A drone's camera tilts inside this yoke, which itself rolls 35° each way. Datum: the camera's centre, x along the tilt axis, y up, z forward, in mm.

- Behind: the roll motor's 14 mm rotor ends at z -16.8. M1.6 holes at y ±4.5, hollow shaft of 4.
- Camera: x ±10.5, swings within 14.6 of the axis, from 120° down to 45° up, and reaches back to z -13.4 at most, at the lower stop. Two ears of 7.7 radius on its -x side, from x -16 to -11.9, lie above and below the axis with their rear faces on z 0. They need stops 3° past both ends.
- +x side: tilt motor, 14 across, foot at x 16.6. Two M1.6 holes 9 apart, 30° forward of vertical.
- -x side: 3 x 7 x 3 bearing from x -15 to -12 in a 9.6 boss, on a 2.96 pin pressed in from outside.
- Two front caps, 18.5 across outside, cover the ends out to x ±21. Each has a 1.4 screw at (±18.85, -5.9), landing on z 3.
- A 2.9 x 1.2 bundle of wires runs from the roll shaft to the tilt shaft.

The motors give 6 mN·m at peak. 50,000 a year.

Any flex between the motors shows in the picture, so the yoke is injection moulded in PA6-GF30, with a slide for each end.

Camera, motor and bearing must go in from the front. Each arm therefore ends in the rear half of a barrel, 18.5 mm outside and 16.2 mm inside, which the caps complete. The arms stand 11.1 mm from the centre at the tilt axis, 0.6 mm clear of the camera.

The tilt motor's seat has no draft: it lies flat at x 16.6, square to the tilt axis. A draft of only 0.55° would throw the motor's axis 0.29 mm off the pin at the bearing, 30 mm away, and strain both. That face of the mould is polished along the draw, so that the yoke still comes off it.

The back is a 2.6 mm strap, widened to a 21.6 mm disc on the roll motor. Its screw heads sink into the disc to within 0.1 mm, out of the camera's way. A rib in the -x trough meets one ear on its front and the other on its underside, which gives both tilt stops.

The wires cross the back in a 4 mm slot and a groove, then enter the +x arm through a pocket and a 3 mm wide slot to the tilt shaft. A like pocket on the other side keeps the walls thin.

The part in build123d (millimetres):

```python
"""Yoke."""

import math
from build123d import *

DRAFT, SHUT_OFF = 0.7, 3  # the edges of a window lean further where the mould's halves shut on each other
BOSS = 4.0
PILOT = 1.35
SMALL_PILOT = 1.1
DRIVE_HEIGHT = 6
DRIVE_HOLES = 4.5
DRIVE_FLANGE = 1.4
DRIVE_BORE = 4
ARM_THICK = 2.6
YOKE_BACK, YOKE_GAP = -16.8, 11.1
YOKE_DISC, YOKE_ARM, TILT_SLOT_WAIST = 21.6, 6.6, -8.5  # the roll motor's seat, half an arm's width at its barrel, and where the leads' slot is narrowest
BARREL_D, BARREL_BORE, BARREL_END, CAP_SCREW = 18.5, 16.2, 21, (18.85, -5.9, 3)
TILT_FACE = 10.6
TILT_CLOCK = 60
TILT_SLOT = (14.5, 19.2, 1.5)
TILT_RANGE, OVERTRAVEL, STOP_EAR = (-120, 45), 3, 7.7  # two ears on the camera meet a rib in the yoke just past its range
IDLER_D = 2.96
IDLER_HEAD = (4.2, 0.75)
CUT = Mode.SUBTRACT


def outline(corners, z=0.0, inset=0.0):
    """A closed outline at height z through corners (x, y, radius), moved in by inset."""
    if sum(a[0] * b[1] - a[1] * b[0] for a, b in zip(corners, [*corners[1:], corners[0]])) < 0:
        corners = corners[::-1]
    points, turns, edges = [Vector(c[0], c[1], z) for c in corners], [], []
    for k, (point, corner) in enumerate(zip(points, corners)):
        into, out = (point - points[k - 1]).normalized(), (points[(k + 1) % len(points)] - point).normalized()
        half = math.atan2(into.cross(out).Z, into.dot(out)) / 2
        left, convex = Vector(-(into + out).Y, (into + out).X).normalized(), math.copysign(1, half)
        point = point + left * (inset / math.cos(half))
        radius = max(corner[2] - inset * convex, 0.2) if len(corner) > 2 and corner[2] else 0
        run = radius * math.tan(abs(half))
        turns.append((point - into * run, point + left * (convex * radius * (1 / math.cos(half) - 1)), point + out * run))
    for turn, following in zip(turns, [*turns[1:], turns[0]]):
        if (turn[0] - turn[2]).length > 1e-6:
            edges.append(Edge.make_three_point_arc(*turn))
        edges.append(Edge.make_line(turn[2], following[0]))
    return Wire(edges)


def rect(x0, x1, y0, y1, radius=0.0):
    return [(x0, y0, radius), (x1, y0, radius), (x1, y1, radius), (x0, y1, radius)]


def lean(height, draft=DRAFT):
    return abs(height) * math.tan(math.radians(draft))


def tiers(corners, *levels):
    """A solid through one outline at several levels (z, inset): drafts and chamfers."""
    return Solid.make_loft([outline(corners, z, inset) for z, inset in levels], ruled=True)


def slab(corners, z0, z1, inset=0.0, draft=DRAFT):
    """An outline extruded from z0 to z1, narrowing by its draft on the way."""
    if not draft:
        return Solid.extrude(Face(outline(corners, z0, inset)), (0, 0, z1 - z0))
    return tiers(corners, (z0, inset), (z1, inset + lean(z1 - z0, draft)))


def block(x0, x1, y0, y1, z0, z1):
    return slab(rect(x0, x1, y0, y1), z0, z1, draft=0)


def spun(profile, at=(0, 0)):
    """A profile of (radius, z) revolved about an upright axis."""
    face = Face(Wire.make_polygon([(at[0] + r, at[1], z) for r, z in profile]))
    return Solid.revolve(face, 360, Axis((*at, 0), (0, 0, 1)))


def drum(at, *levels):
    """A round solid through levels (z, diameter)."""
    return spun([(0, levels[0][0]), *((d / 2, z) for z, d in levels), (0, levels[-1][0])], at)


def rod(at, z0, z1, d):
    return drum(at, (z0, d), (z1, d))


def boss(at, root, tip, d=BOSS):
    """A drafted boss, d across at its tip."""
    return drum(at, (root, d + 2 * lean(tip - root)), (tip, d))


def hole(at, mouth, floor, d=PILOT, lead=0.3):
    """A blind hole with a lead-in; a deep one has draft, and is d across 2.5 mm below its mouth."""
    way, deep = math.copysign(1, floor - mouth), abs(floor - mouth) > 3.5 * d
    wider, narrower = (2 * lean(length, 0.55) * deep for length in (2.5 - lead, abs(floor - mouth) - 2.5))
    return drum(at, (mouth - way * 0.1, d + 2 * lead + 0.2), (mouth + way * lead, d + wider), (floor, d - narrower))


def along_x(solid):
    """What was drawn along z, laid along x; its own x becomes y."""
    return solid.moved(Location(Plane.YZ))


def pair(*solids):
    """These, and their like on the other side."""
    return [*solids, *(s.mirror(Plane.YZ) for s in solids)]


def ring(radius, count, start=0.0):
    return [(radius * math.cos(math.radians(start + 360 * k / count)), radius * math.sin(math.radians(start + 360 * k / count))) for k in range(count)]


O = (0, 0)


def drive_screw_holes(face, way, clock=0.0, depth=ARM_THICK):
    """Two counterbored holes for a small motor that stands on z = face; the heads lie on the side of way."""
    seat = face + way * DRIVE_FLANGE
    return [drum(at, (face - way * 0.1, 1.8), (seat, 1.8), (seat, 3.5), (face + way * (depth + 0.1), 3.6)) for at in ring(DRIVE_HOLES, 2, clock)]


TILT_SEAT = TILT_FACE + DRIVE_HEIGHT


def barrel():
    return along_x(drum(O, (YOKE_GAP - 0.5, BARREL_D + 0.6), (YOKE_GAP + 1.2, BARREL_D + 0.6), (YOKE_GAP + 1.5, BARREL_D), (BARREL_END - 0.5, BARREL_D), (BARREL_END, BARREL_D - 1)))


def yoke_gap():
    return slab(rect(-YOKE_GAP - 0.15, YOKE_GAP + 0.15, -14, 14), 12, YOKE_BACK + ARM_THICK)


def tilt_stop():
    """A rib in the idler's trough: one of the camera's ears lands on its front, the other on its underside."""
    down, up = (math.radians(end + way * OVERTRAVEL) for end, way in zip(TILT_RANGE, (-1, 1)))
    return slab(rect(-TILT_SEAT - 1, -YOKE_GAP - 1, -STOP_EAR * math.cos(down), 9), -STOP_EAR * math.sin(up), -9, draft=-DRAFT)


def yoke_troughs():
    """For the tilt motor and the idler, and the slot that lets the camera's leads in from the front."""
    motor = along_x(rod(O, 10, TILT_SEAT, BARREL_BORE))  # no draft on its seat, so that the motor stands square to the tilt axis; polish the mould along the draw
    idler = (along_x(rod(O, 10, TILT_SEAT + 1, BARREL_BORE)) & slab(rect(0, TILT_SEAT + 0.145, -12, 12), 12, -12, draft=0.55)).mirror(Plane.YZ)
    start, end, half = TILT_SLOT
    return [motor, idler - tilt_stop(), slab(rect(start, end, -half, half), TILT_SLOT_WAIST, 9, draft=-DRAFT)]


def yoke_pockets():
    """Cored from behind; a slot, a groove and the +x pocket lead the loom from the roll motor's shaft to the tilt motor's."""
    start, end, half = TILT_SLOT
    way = [slab(rect(-DRIVE_BORE / 2, reach, -DRIVE_BORE / 2, DRIVE_BORE / 2, 1.6), YOKE_BACK - 0.1, YOKE_BACK + depth) for reach, depth in ((10.6, ARM_THICK + 0.1), (15, 1.8))]
    return [*pair(slab(rect(12.3, 19.7, -4.6, 4.6, 1), YOKE_BACK - 0.1, -9.6)), slab(rect(start, end, -half, half), TILT_SLOT_WAIST, -9.7, draft=-DRAFT), *way]


def yoke_side_holes():
    tilt = [along_x(h) for h in drive_screw_holes(TILT_SEAT, 1, 90 - TILT_CLOCK, BARREL_END - TILT_SEAT)]
    idler = [along_x(drum(O, (-BARREL_END - 0.1, IDLER_HEAD[0] + 0.2), (IDLER_HEAD[1] - BARREL_END, IDLER_HEAD[0] + 0.15), (IDLER_HEAD[1] - BARREL_END, IDLER_D - 0.03), (0.1 - TILT_SEAT, IDLER_D - 0.03))), *(along_x(boss(at, -BARREL_END - 0.1, -TILT_SEAT - 1.4, 3)) for at in ring(DRIVE_HOLES + 0.3, 2, 105 - TILT_CLOCK))]
    return tilt, idler


def yoke_arm(start, end):
    return slab(rect(start - 1, end + 1, -YOKE_ARM, YOKE_ARM), -4, YOKE_BACK, draft=SHUT_OFF) & block(start - 1, end, -9, 9, -20, 0)


arm = yoke_arm(YOKE_GAP, BARREL_END)
end = along_x(rod(O, TILT_SEAT - 0.3, BARREL_END, BARREL_BORE - 0.2)) - slab(rect(10, 30, -12, -3.6), 12, CAP_SCREW[2])
with BuildPart() as yoke:
    add(pair((barrel() & block(0, 30, -12, 12, -12, 0)).fuse(arm, end)))
    add(yoke_gap(), mode=CUT)
    add(yoke_troughs(), mode=CUT)
    add([block(-12, 12, -5.9, 5.9, YOKE_BACK, YOKE_BACK + ARM_THICK), drum(O, (YOKE_BACK, YOKE_DISC - 1), (YOKE_BACK + 0.5, YOKE_DISC), (YOKE_BACK + ARM_THICK, YOKE_DISC))])
    add(yoke_pockets() + drive_screw_holes(YOKE_BACK, 1, 90), mode=CUT)
    add([h for side in yoke_side_holes() for h in side] + pair(hole(CAP_SCREW[:2], CAP_SCREW[2], -0.5, SMALL_PILOT, 0.2)), mode=CUT)

result = yoke.part
```
